A cat's shelf spans a cage from front to rear and must come out without tools. Design the member along each of its two sides, 220 mm apart, including how it hangs.

From the middle of the cage, it bears at 274 mm each way: on a 4 mm horizontal wall rail, or on a sleeve whose outer face is at 277.2 mm. Vertical wall bars reach out to 277.9 mm. Three cross members lie under it, at 0 and 255 mm each way.

A ramp hangs from one side by two hooks. In the worst position these are 20 and 244 mm from the middle, on the same half. A 9 kg cat at the top of the ramp puts 45 N on each. The shelf must not jump off when the cat leaps away. Hands and paws touch the ends. 180,000 a year.

The ramp decides the thickness. With 45 N at 20 and 244 mm, the far bearing takes 45 × (254 + 30) / 548 = 23.3 N, and the moment under the inner hook is 23.3 × 294 = 6,860 N·mm. In 5.5 mm wire that is 420 MPa; in 5 mm it would be 559 MPa. Hard-drawn mild steel yields at 550 MPa, so I take 5.5 mm. All 90 N at mid-side would give 755 MPa; this needs a test.

Each end simply bends down outside the wall, so weight seats it and no fastener is needed. The bend's inside radius is 5.5 mm. The leg's inner face stands at 279.5 mm, 1.6 mm clear of the wall bars. It reaches 24 mm below the wire's centre line, so the shelf must rise about 21 mm before it can come off.

The ends are chamfered 0.6 mm. The wire is bent by CNC, welded to the cross members and then powder-coated.

The part in FreeCAD (millimetres):

```python
"""Shelf side wire. Both ends hook down outside the wall's rails."""

import math

import FreeCAD as App
import Part
from FreeCAD import Vector

BEAM = 5.5
TIGHT = 1.5  # centre-line radius of a corner, in wire diameters
BLUNT = 0.6  # chamfer on the ends that stand out of the mesh
DEPTH = 548
SHELF_DROP = 24

radius = TIGHT * BEAM
y = DEPTH / 2 + radius

start = Vector(0, -y, -SHELF_DROP)
end = Vector(0, y, -SHELF_DROP)
a = Vector(0, -y, -radius)
b = Vector(0, -y + radius, 0)
c = Vector(0, y - radius, 0)
d = Vector(0, y, -radius)

# middle of each corner's arc
bend = radius * math.sqrt(0.5)
ab = Vector(0, -y + radius - bend, -radius + bend)
cd = Vector(0, y - radius + bend, -radius + bend)

path = Part.Wire(
    [
        Part.LineSegment(start, a).toShape(),
        Part.Arc(a, ab, b).toShape(),
        Part.LineSegment(b, c).toShape(),
        Part.Arc(c, cd, d).toShape(),
        Part.LineSegment(d, end).toShape(),
    ]
)

profile = Part.Wire([Part.makeCircle(BEAM / 2, start, Vector(0, 0, 1))])
wire = path.makePipeShell([profile], True, False)

ends = [f for f in wire.Faces if isinstance(f.Surface, Part.Plane)]
result = wire.makeChamfer(BLUNT, [e for f in ends for e in f.Edges])
Part.show(result)
```
